In a fanless network switch, three transceiver chips each give off 3 W and pass it up to a shared aluminium heat sink. Each chip is 17 mm square with its flat top 2.2 mm above the circuit board, and the sink's flat underside is held 4 mm above the same board by fixed spacers. Something has to carry the heat across that gap at each chip, take up small differences in height and press only gently on the solder joints, with the air outside at up to 60 °C. At 50,000 switches a year, that makes 150,000.

The gap is 4 - 2.2 = 1.8 mm, too thick for grease, and the spacers fix it, so the filler has to be soft. I use ceramic-filled silicone of 3 W/mK, die-cut from sheet.

A thickness of 2.4 mm is squeezed by 0.6 mm, or 25%. That is the upper end of the usual 10 to 25%, chosen so that a gap 0.2 mm too wide still leaves 17%. The pad covers the whole chip, 17 x 17 mm, and the drop across it is 3 x 0.0018 / (3 x 0.000289) = 6 K. The corners have a 1 mm radius, which suits a steel-rule die.

The model, in OpenSCAD:

```openscad
// PHY pad.

$fn = 96;

PHY = 17;
PAD_T = 2.4;
PAD_R = 1;
size = PHY;

linear_extrude(PAD_T)
    offset(r = PAD_R)
        square(size - 2 * PAD_R, center = true);
```
